In a flooded pool robot, this open-topped box keeps two drive motors and a lithium-ion battery dry at 3 m (30 kPa).

Datum: x from the robot's middle, y tailward from midway between the axles; z up, axles at 83.

- **Cover:** flat rim at z = 126, sealed by a 3 mm cord. A centring lip reaches 3 mm down into the box's mouth, drawn 0.3 mm inside its walls. Screws of 3.5 mm at x = 0, ±50, ±100 with y = −83 and 25.5, and at (±120, −14).
- **Gearmotors:** 36 mm across, axis y = −46.5, z = 83. Each hangs on a plate, 42 x 2 mm, whose inner face is at x = ±114.
- **Shaft housings:** a 42 mm spigot with an O-ring 42 x 2 enters from each side, up to a flange at x = ±124.2; four 3.5 mm screws on a 55 mm circle, the first 60° up from the tailward side.
- **Battery:** 140 x 38 x 57 mm, standing at y = −7.5. Its strap's feet are at x = ±83, z = 40.
- **Room:** floor z = 19; brush tunnel of 62 mm radius round y = −130, z = 53; filter at y = 46.
- 100,000 a year.

A battery in a closed space calls for a flame-retardant plastic, and the water for stiff walls without joints. PC-ABS V0, moulded in one piece, gives both. But a sealed box alone has no way out for gas: a failing cell can give off litres of it and burst the box. So the cover's designer is asked for a relief valve that opens outward at about 50 kPa, with a bore of at least 6 mm, at x = 0, y = −60, over the gap between the motors. The water outside presses it shut. The cover has no such valve yet, and mustn't be made without it; the model below holds only the box.

The walls are 4 mm thick. The floor spans about 74 mm, so 30 kPa bends it with 0.5 x 0.03 x (74 / 4)² = 5 MPa. Before the relief valve opens, 50 kPa from inside bends it with 0.5 x 0.05 x (74 / 4)² = 8.6 MPa, which PC-ABS also bears. Upright ribs stiffen the long walls.

The front wall leans by 8° and passes the brush tunnel with 1.3 mm to spare. The flange round the mouth has a groove 2.3 mm deep, which squeezes the cord by 23 %. The screws stand outside it, so their holes can't leak into the box.

The cover's lip wouldn't clear a front wall that leans right up to the rim: 3 mm down, the wall would have leaned in by 0.42 mm, so the two would overlap by 0.12 mm. So a rebate round the mouth, 3.5 mm deep, has the lip's own draft of 1° and leaves it 0.3 mm all round.

A collar at each end takes motor and housing in line. Its ledge seats the motor's plate, two keys stop the plate from turning, and a recess at the mouth holds the O-ring. Slides form both collars.

Low ribs locate the battery, and two posts carry its strap.

The part in CadQuery (millimetres):

```python
"""Motor box."""

from math import radians, tan
import cadquery as cq

SIDES = (-1, 1)  # right, left
DRAFT, FINE_DRAFT = 1, 0.6
PILOT = {2.9: 2.3, 3.5: 2.8, 4.2: 3.4}
CLEAR = {2.9: 3.4, 3.5: 4.0, 4.2: 4.8}
BOSS = {2.9: 6.0, 3.5: 7.0, 4.2: 8.4}
WHEELBASE, AXLE_Z = 185, 83
AXLE_Y = WHEELBASE / 2
MODULE = 2
RING_TEETH = 66
PINION_TEETH = 20
DRIVE_Y = -AXLE_Y + MODULE * (RING_TEETH - PINION_TEETH) / 2
BOX_X, BOX_Y, BOX_Z, BOX_TOP, BOX_R, BOX_DRAFT, BOX_LEAN = 113.5, (-76.5, 19), 20, 126, 6, 1.5, 8
BOX_WALL = 4
FLANGE = 4
FLANGE_WIDE = 11.5
GROOVE = (3.9, 2.3)
BOX_SCREW_X = (-100, -50, 0, 50, 100)
BOX_SCREW_Y = (BOX_Y[0] - 6.5, BOX_Y[1] + 6.5)
END_SCREW = (BOX_X + 6.5, -14)
BOX_SCREWS = [(x, y) for x in BOX_SCREW_X for y in BOX_SCREW_Y] + [(s * END_SCREW[0], END_SCREW[1]) for s in SIDES]
BOX_RIBS = (-75, -25, 25, 75)
MOTOR_X = 114
PLATE = 2
COLLAR_X = 124
COLLAR_D = 50
SPIGOT_D = 42
HOUSING_PCD = 55
HOUSING_TURN = 15
MOTOR_D = 36
PACK = (140, 38, 57)
PACK_Y = -7.5
BOX_FLOOR = BOX_Z + BOX_WALL
STRAP_Y = PACK_Y
STRAP_Z = 40
STRAP_SCREW_X = 83


def slope(angle):
    return tan(radians(angle))


def rectangle(w, h, r, z, x=0, y=0):
    wire = cq.Workplane("XY", origin=(x, y, z)).rect(w, h).val()
    return wire.fillet2D(r, wire.Vertices()) if r > 0 else wire


def between(*sections):
    return cq.Solid.makeLoft(list(sections), True)


def pin(d, tip, root, x=0, y=0):
    """A round boss or hole along z: d across at its tip, and wider toward its root."""
    long = abs(root - tip)
    return cq.Solid.makeCone(
        d / 2, d / 2 + long * slope(FINE_DRAFT), long, cq.Vector(x, y, tip), cq.Vector(0, 0, 1 if root > tip else -1)
    )


def pilot(size, floor, mouth, x=0, y=0):
    """The cored hole for a screw of that size, along z; it has its true size 5 from the mouth."""
    return pin(PILOT[size] - 2 * (abs(mouth - floor) - 5) * slope(FINE_DRAFT), floor, mouth, x, y)


def pad(w, h, tip, root, x=0, y=0):
    """A rib, lug or pocket along z: w by h at its tip, and wider toward its root."""
    more = abs(root - tip) * slope(DRAFT)
    return between(rectangle(w, h, 0, tip, x, y), rectangle(w + 2 * more, h + 2 * more, 0, root, x, y))


def both_sides(shape):
    return [shape, shape.mirror("YZ")]


def box_outline(z, inset=0):
    """The box's plan at height z; its front leans more than its other walls, to clear the brush tunnel."""
    taper, lean = (BOX_TOP - z) * slope(BOX_DRAFT) + inset, (BOX_TOP - z) * slope(BOX_LEAN) + inset
    front, rear = BOX_Y[0] + lean, BOX_Y[1] - taper
    return rectangle(2 * (BOX_X - taper), rear - front, BOX_R - inset, z, 0, (front + rear) / 2)


def box_body(depth=0, top=BOX_TOP):
    return between(box_outline(BOX_Z + depth, depth), box_outline(top, depth))


def box_rim(inset, tip, root, draft=DRAFT):
    """The outline of the box's mouth, set in by inset at height tip, and wider toward root."""
    return between(
        *(
            box_outline(BOX_TOP, inset - abs(z - tip) * slope(draft)).moved(cq.Location(cq.Vector(0, 0, z - BOX_TOP)))
            for z in (tip, root)
        )
    )


def at_housing_screws(shape):
    return (
        cq.Workplane("XY")
        .polarArray(HOUSING_PCD / 2, 45 + HOUSING_TURN, 360, 4)
        .eachpoint(lambda loc: shape.moved(loc), useLocalCoordinates=True)
    )


def on_drive(part):
    """Lay a part drawn along z on the motor's axis, along x."""
    return part.val().moved(cq.Plane.named("YZ", (0, DRIVE_Y, AXLE_Z)).location)


def collar_bore():
    """What the left slide forms inside the collar, along x."""
    r, ring = SPIGOT_D / 2 + 0.1, SPIGOT_D / 2 + 1.55
    keys = (  # keys for the motor plate
        cq.Workplane("XY", origin=(0, 0, MOTOR_X))
        .polarArray(SPIGOT_D / 2, 90, 360, 2)
        .box(4, 4, PLATE - 0.1, centered=(True, True, False))
    )
    bore = (
        cq.Workplane("XZ")
        .polyline([
            (0, 106.5),
            (MOTOR_D / 2 + 0.45, 106.5),
            (MOTOR_D / 2 + 0.55, MOTOR_X),
            (r, MOTOR_X),
            (r + 0.08, COLLAR_X - 2.7),
            (ring, COLLAR_X - 2.7),
            (ring, COLLAR_X + 1),
            (0, COLLAR_X + 1),
        ])
        .close()
        .revolve(360, (0, 0, 0), (0, 1, 0))
        .cut(keys)
        .union(at_housing_screws(pilot(3.5, COLLAR_X - 11, COLLAR_X)))
    )
    return on_drive(bore)


floor, under = BOX_FLOOR, BOX_TOP - FLANGE
collar = cq.Workplane(obj=pin(COLLAR_D - 0.4, COLLAR_X, 105)).union(at_housing_screws(pin(BOSS[3.5], COLLAR_X, 105)))

box = cq.Workplane(obj=box_body()).union(box_rim(-FLANGE_WIDE, under, BOX_TOP))
for shape in both_sides(on_drive(collar)):
    box = box.union(shape)
for x in BOX_RIBS:  # stiffen the long walls against the water
    box = box.union(between(rectangle(1.2, 4, 0, 32, x, BOX_Y[1] - 2), rectangle(3.1, 11, 0, under + 1, x, BOX_Y[1] + 4)))
    box = box.union(between(rectangle(1.6, 3, 0, 80, x, BOX_Y[0] + 7), rectangle(2.6, 11, 0, under + 1, x, BOX_Y[0] - 4)))
box = box.cut(box_body(BOX_WALL, BOX_TOP + 1))
box = box.cut(box_rim(BOX_WALL, BOX_TOP - 3.5, BOX_TOP + 1))  # rebate: the leaning front wall would foul the cover's lip
for shape in both_sides(collar_bore()):
    box = box.cut(shape)
groove = cq.Workplane(obj=box_rim(-0.5 - GROOVE[0] / 2, BOX_TOP - GROOVE[1], BOX_TOP + 1, 0)).cut(
    box_rim(GROOVE[0] / 2 - 0.5, under, BOX_TOP + 2, 0)
)
screws = cq.Workplane("XY", origin=(0, 0, under - 1)).pushPoints(BOX_SCREWS).circle(CLEAR[3.5] / 2).extrude(FLANGE + 2)
box = box.cut(groove).cut(screws)

# The battery's cradle
for s in SIDES:
    box = box.union(pin(BOSS[3.5], STRAP_Z, floor - 1, s * STRAP_SCREW_X, STRAP_Y))
    for t in SIDES:
        box = box.union(pad(8, 1.8, floor + 9, floor - 1, s * (PACK[0] / 2 + 4.3), PACK_Y + t * 13))
        box = box.union(pad(1.8, 3.4, floor + 9, floor - 1, s * 12, PACK_Y + t * (PACK[1] / 2 + 2)))
    box = box.cut(pilot(3.5, floor + 1, STRAP_Z, s * STRAP_SCREW_X, STRAP_Y))

result = box
```
